- Seals a connector box to a motor's frame, and holds three leads where they leave the frame.
- Datum: the connector's axis on the frame's flat top; x runs rearward.
- Box: recess 54.2 x 48 and 1.2 deep, corners of 2.5, centred at x = -4.4. Around it metal meets metal.
- Frame: window 23 x 25 at x = 7. A pin hole of 4 at x = -10, y = -9.7 must also be covered.
- Four M3 screws at x, y = ±15.875.
- Leads: three of 2.1 diameter at x = 7, y = -7.5, 0 and 7.5, threaded from below. They must not chafe on the window.
- An earth terminal at x = -24.5, y = -15 needs bare frame beneath it. It is screwed down before the gasket goes on; its lock washer is 7.6 across and its screw's head 8.
- Coolant outside, IP67, warm frame.
- 10,000 a year.

NBR stands coolant and oil. The sleeves for the leads rule out a gasket cut from sheet, so it is compression moulded.

The plate is 1.5 thick in a 1.2 recess, a squeeze of 20 % that the metal contact fixes. Its outline is 0.2 smaller than the recess all round, which leaves the rubber somewhere to go.

Rearward of the front screws the plate is closed, so it covers both the window and the pin hole. In front it is open round the earth terminal, with a web of 3.2 left along the edge and round the screws.

At the terminal's screw, webs of 3.2 would leave an opening only 7.3 wide, for a washer of 7.6 and a head of 8: the rubber would catch on the head and then press on the washer. So a round of 8.6 about x = -24.5, y = -15 widens the opening there. This leaves a web of 2.5 at the edge and 2.7 at the M3 screw, and takes no rubber from under the box's wall, which ends at x = -29.1.

Three sleeves hang 3 into the window. Their bore is 2.0 on a lead of 2.1, so they grip it and keep it off the window's edge. The lower end widens to 3.2, so a lead finds its way in from below. Outside they taper slightly from 5.2, to leave the mould.

The part in build123d (millimetres):

```python
"""Box gasket. It spans the frame's window, where three sleeves grip the leads, and is open round the earth terminal"""

import math
from build123d import *

DRAFT = 1.5
GASKET = 1.5
CLEAR_M3 = 3.4
POWER_AT = 124
POWER_HOLES = 31.75
BOX_FRONT = -32.5
BOX_REAR = 23.7
BOX_W = 50
BOX_CORNER = 3.5
BOX_L, BOX_MIDDLE = BOX_REAR - BOX_FRONT, (BOX_FRONT + BOX_REAR) / 2
BOX_RIM = 1
GASKET_WEB = 3.2
GASKET_PLAY = 0.2
EARTH_AT = (99.5, -15)
EARTH_ROUND_D = 8.6  # passes the earth screw's head of 8
SLEEVE_D, SLEEVE_L, SLEEVE_BORE, SLEEVE_MOUTH = 5.2, 3, 2, 3.2
SHEET_T = 0.5
SHEETS = 180
STACK_AT, STACK_L = 37, SHEETS * SHEET_T
STACK_END = STACK_AT + STACK_L
OUTER_CHEEK_H = 10
RING_BOARD_AT = STACK_END + OUTER_CHEEK_H
LEAD_PAD_R = 54.3
LEAD_PAD_PITCH = 7.5
LEAD_BEND = 6.5
LEAD_FROM = RING_BOARD_AT + 0.5
LEADS_AT = LEAD_FROM - LEAD_BEND
BASE = (Align.CENTER, Align.CENTER, Align.MIN)


def slope(height, angle=DRAFT):
    return height * math.tan(math.radians(angle))


def square(pitch, x=0, y=0):
    return [(x + i * pitch / 2, y + j * pitch / 2) for i, j in ((1, 1), (-1, 1), (-1, -1), (1, -1))]


LEAD_PADS = [(k * LEAD_PAD_PITCH, LEAD_PAD_R) for k in (-1, 0, 1)]


def box_bosses(d):
    with BuildSketch() as bosses:
        for x, y in square(POWER_HOLES):
            with Locations((x, y + math.copysign(d, y))):
                SlotCenterToCenter(2 * d, d, rotation=90)
            if x > 0:
                with Locations((x + d / 2, y + math.copysign(d / 2, y))):
                    RectangleRounded(2 * d, 2 * d, d / 2)
    return bosses.sketch


def box_recess(inset=0.0):
    with BuildSketch() as recess:
        with Locations((BOX_MIDDLE, 0)):
            RectangleRounded(BOX_L - 2 * (BOX_RIM + inset), BOX_W - 2 * (BOX_RIM + inset), BOX_CORNER - BOX_RIM - inset)
    return recess.sketch


with BuildSketch() as opening:
    add(box_recess(GASKET_PLAY))
    offset(amount=-GASKET_WEB)
    with Locations((-POWER_HOLES / 2, 0)):
        Rectangle(BOX_L, BOX_W, align=(Align.MIN, Align.CENTER), mode=Mode.SUBTRACT)
    add(box_bosses(CLEAR_M3 + 2 * GASKET_WEB), mode=Mode.SUBTRACT)
    with Locations((EARTH_AT[0] - POWER_AT, EARTH_AT[1])):  # the webs alone would foul the earth screw and its washer
        Circle(EARTH_ROUND_D / 2)
with BuildPart() as gasket:
    with BuildSketch():
        add(box_recess(GASKET_PLAY))
        add(opening.sketch, mode=Mode.SUBTRACT)
        with Locations(*square(POWER_HOLES)):
            Circle(CLEAR_M3 / 2, mode=Mode.SUBTRACT)
    extrude(amount=GASKET)
    with Locations(*[(LEADS_AT - POWER_AT, across, -SLEEVE_L) for across, _ in LEAD_PADS]):
        Cone(SLEEVE_D / 2 - slope(SLEEVE_L), SLEEVE_D / 2, SLEEVE_L, align=BASE)
        Cone(SLEEVE_MOUTH / 2, SLEEVE_BORE / 2, SLEEVE_L / 2, align=BASE, mode=Mode.SUBTRACT)
        Hole(SLEEVE_BORE / 2)

result = gasket.part
```
